This is the body of a cooled camera that stands on a gel imager. It joins a foot plate to a lid, lets cooling air in, and carries the whole camera on its front face.

Origin: the optical axis at the foot's upper face.

- Foot and lid share one outline, 108 x 100 mm: eight corners at x ±27, y ±50 and x ±54, y ±44. Both have 3.4 mm holes at x ±50.5, y ±38.5 for M3 screws, which reach 4 mm past the foot and 6.5 mm past the lid.
- Inside: a sensor module 74 x 74 x 110 mm on the foot, and a fan 60 x 60 x 15 mm under the lid. Leads need at least 35 mm of height between them.
- The module gives off 30 W. The fan blows out through the lid.
- An upright bracket meets the front face, y -50, with 1/4-20 screws at heights 17 and 52 mm that reach 7.4 mm in.
- Camera and lens weigh 25 N.
- 1,000 a year; rooms up to 40 °C.

Foot, lid and bracket all meet one constant section, so the shell is sawn from a 6063-T6 extrusion, 164 mm long. That leaves 39 mm between module and fan for the leads. It is painted silver.

The die forms most features. Walls are 3.5 mm. A post in each corner takes an M3 thread 8 mm deep at both ends. Behind the front face a pad thickens the wall to 8 mm, which gives the 1/4-20 screws their full 7.4 mm of thread. The camera's weight pulls on the upper one with at most 25 x 50 / 35 = 36 N.

Each of the four sloping facets has six grooves, 1.5 mm wide and deep. Air slots are milled in their floors, where only 2 mm of metal is left to cut, and the grooves hide them. There are 48 slots, each 37 mm long, about 2,600 mm² in all. They lie between 14 and 91 mm up, beside the module, so air drawn in by the fan passes the heat source first.

CAD program (build123d, mm):

```python
"""Camera shell."""

from build123d import *

def pairs(x, *others):
    """Places on both sides of the middle."""
    return [(side * x, other) for other in others for side in (-1, 1)]


CAMERA_X, CAMERA_Y, FACET, CAMERA_WALL = 54, 50, (27, 44), 3.5
CAMERA_HIGH = 164
GROOVE, GROOVE_X, VENT_Z, VENT_LONG = 1.5, [30.5 + 3 * k for k in range(6)], (33, 72), 37
CORNER_SCREWS = pairs(50.5, -38.5, 38.5)
CORNER_TAP = 8
TRIPOD = 6.35
TRIPOD_Z = (17, 52)


def upright(y):
    """A sketch plane across the product at depth y: (x, z), facing the user."""
    return Plane.XZ.offset(-y)


def holes(plane, points, d, depth):
    """Round holes that reach depth to both sides of a plane."""
    with BuildPart() as p:
        with Locations(plane), Locations(*points):
            Cylinder(d / 2, 2 * depth)
    return p.part


def rounded(corners, both=False):
    """A polygon from corners (x, y, radius); both: with their mirror images."""
    corners = [*corners, *[(-x, y, r) for x, y, r in corners[::-1] if both]]
    with BuildSketch() as s:
        Polygon(*[c[:2] for c in corners], align=None)
        for x, y, r in corners:
            if r:
                fillet(s.vertices().sort_by_distance((x, y))[0], r)
    return s.sketch.face()


def camera_outline():
    return rounded([(FACET[0], -CAMERA_Y, 0), (CAMERA_X, -FACET[1], 1.5), (CAMERA_X, FACET[1], 1.5), (FACET[0], CAMERA_Y, 0)], both=True)


def facet_y(x):
    return CAMERA_Y - (x - FACET[0]) * (CAMERA_Y - FACET[1]) / (CAMERA_X - FACET[0])


def camera_section():
    """The extrusion: grooved facets, a post in each corner and a pad for the camera screws."""
    post, inner = CORNER_SCREWS[-1][0] - 3, CAMERA_Y - CAMERA_WALL
    quarter = [(CAMERA_X - CAMERA_WALL, 31), (post, 34), (post, facet_y(post) - CAMERA_WALL), (FACET[0], inner)]
    half = [(9, 4.5 - inner), (13, -inner), *[(x, -y) for x, y in quarter[::-1]], *quarter]
    with BuildSketch() as s:
        add(camera_outline())
        add(rounded([(x, y, 0) for x, y in half], both=True), mode=Mode.SUBTRACT)
        with Locations(*[at for x in GROOVE_X for at in pairs(x, -facet_y(x), facet_y(x))]):
            Rectangle(GROOVE, 3, mode=Mode.SUBTRACT)
    return s.sketch.face()


with BuildPart() as p:
    extrude(camera_section(), CAMERA_HIGH)
    with BuildSketch(Plane.XZ), Locations(*[at for x in GROOVE_X for at in pairs(x, *VENT_Z)]):
        SlotOverall(VENT_LONG, GROOVE, rotation=90)
    extrude(amount=CAMERA_Y, both=True, mode=Mode.SUBTRACT)
    add(holes(upright(-CAMERA_Y), [(0, z) for z in TRIPOD_Z], TRIPOD, 10), mode=Mode.SUBTRACT)
    for z in (0, CAMERA_HIGH):
        add([holes(Plane.XY.offset(z), CORNER_SCREWS, d, depth) for d, depth in ((3, CORNER_TAP), (2.5, CORNER_TAP + 2))], mode=Mode.SUBTRACT)

result = p.part
```
